Current from a slide-on 18 V tool battery enters a robot through two of these, 400 a year: 4.2 A at peak, in a circuit with a 10 A fuse. Each stands in a plastic well; take the well's floor and the middle of the pack's contact slot as zero, and lengths from the pack's nose.

The well runs from 1 to 18.5 mm. A wall with a 1.4 mm slot follows, up to 21.7 mm. Behind it the pack's sprung contact opens at 22 mm and ends at 38 mm; it takes a blade 0.8 mm thick, up to 10 mm above the floor. Its mouth is a funnel, 2.8 mm wide, which narrows to 0.8 mm over the first 3 mm. The pack has 0.3 mm of play to each side. An M3 insert lies at 12 mm, 6.4 mm to the side, and a wire of 1.8 mm over its insulation comes up through the floor at 5.2 mm, also 6.4 mm to the side. Packs are changed daily in damp air.

The pack fixes the thickness at 0.8 mm. I laser-cut the part from C260 brass, which conducts and bends well, and tin it against the damp and for soldering.

One bend makes an L. The foot, 15 mm long and 11.7 mm wide, lies on the well's floor, with a 3.2 mm hole for the screw and a 2.2 mm hole where the wire is soldered. The upright rises 8.5 mm and runs on through the slotted wall to 36 mm, so 14 mm of it enter the pack's contact.

Beyond the foot the blade starts 2.4 mm above the floor. The bend's outside radius is 1.6 mm, so only flat sheet goes into the contact. The tip's upper and lower corners are chamfered 1.5 mm to lead in. Across the thickness the contact's funnel does that, with a 0.3 mm bevel on both faces of the tip, filed before tinning. The screw can turn the blade as it is tightened. With 0.3 mm of room to each side in the wall's slot and 0.1 mm round the screw, the blade can slant by 0.4 mm over the 9.7 mm from the screw to the slot's end. Its tip, 14.3 mm further on, then stands 0.3 + 14.3 × 0.4 / 9.7 = 0.89 mm off the middle. The pack adds 0.3 mm, 1.19 mm in all. The funnel would catch a square tip only 1 mm to each side, 0.19 mm too little; it catches the bevelled one, 0.2 mm thick, 1.3 mm to each side. A 3.4 mm screw hole would bring the sum to 1.34 mm, so the hole is 3.2 mm.

The narrowest section is 0.8 × 6.1 = 4.9 mm². Even at the fuse's 10 A that is only 2 A/mm². The same piece serves both poles.

The part in FreeCAD (millimetres):

```python
"""Contact blade. The foot lies on z = 0, the blade stands on y = 0."""

import math

import FreeCAD as App
import Part
from FreeCAD import Vector

BLADE_HOLE = 3.2  # close round the M3 screw, so that the blade can't slant far
BLADE_T = 0.8
BLADE_R = 0.8
BLADE_H = 8.5
BLADE_LEAD = 1.5
BLADE_BEVEL = 0.3  # on both faces of the tip, so that the contact's funnel catches a slanting blade
BLADE_FROM, BLADE_FOOT_TO, BLADE_TO, BLADE_FOOT_W, BLADE_RELIEF = 2, 17, 36, 11.3, 2.4
BLADE_SCREW, BLADE_WIRE, BLADE_WIRE_D = (12, 6.4), (5.2, 6.4), 2.2

mid = BLADE_T / 2

# The section of the bent sheet, with both arcs round the same centre
outer = BLADE_R + BLADE_T
cy, cz = outer - mid, outer


def point(y, z):
    """A point of the section, at the blade's rear end."""
    return Vector(BLADE_FROM, y, z)


def bend(radius):
    """The quarter arc of the bend, from the foot up to the blade."""
    d = radius * math.sqrt(0.5)
    return Part.Arc(point(cy, cz - radius), point(cy - d, cz - d), point(cy - radius, cz)).toShape()


section = Part.Wire([
    Part.makeLine(point(BLADE_FOOT_W, 0), point(cy, 0)),
    bend(outer),
    Part.makeLine(point(-mid, cz), point(-mid, BLADE_H)),
    Part.makeLine(point(-mid, BLADE_H), point(mid, BLADE_H)),
    Part.makeLine(point(mid, BLADE_H), point(mid, cz)),
    bend(BLADE_R),
    Part.makeLine(point(cy, BLADE_T), point(BLADE_FOOT_W, BLADE_T)),
    Part.makeLine(point(BLADE_FOOT_W, BLADE_T), point(BLADE_FOOT_W, 0)),
])
blade = Part.Face(section).extrude(Vector(BLADE_FOOT_TO - BLADE_FROM, 0, 0))
tongue = Part.makeBox(BLADE_TO - BLADE_FOOT_TO, BLADE_T, BLADE_H - BLADE_RELIEF,
                      Vector(BLADE_FOOT_TO, -mid, BLADE_RELIEF))
blade = blade.fuse(tongue).removeSplitter()

# The tip: first its top and bottom edges, then its two sides
tip = [e for e in blade.Edges if e.CenterOfMass.x > BLADE_TO - 0.01]
blade = blade.makeChamfer(BLADE_LEAD, [e for e in tip if abs(e.CenterOfMass.y) < 0.01])
tip = [e for e in blade.Edges if e.CenterOfMass.x > BLADE_TO - 0.01]
blade = blade.makeChamfer(BLADE_BEVEL, [e for e in tip if abs(e.CenterOfMass.y) > mid - 0.01])

for (x, y), diameter in ((BLADE_SCREW, BLADE_HOLE), (BLADE_WIRE, BLADE_WIRE_D)):
    blade = blade.cut(Part.makeCylinder(diameter / 2, BLADE_T + 2, Vector(x, y, -1)))

result = blade
Part.show(result)
```
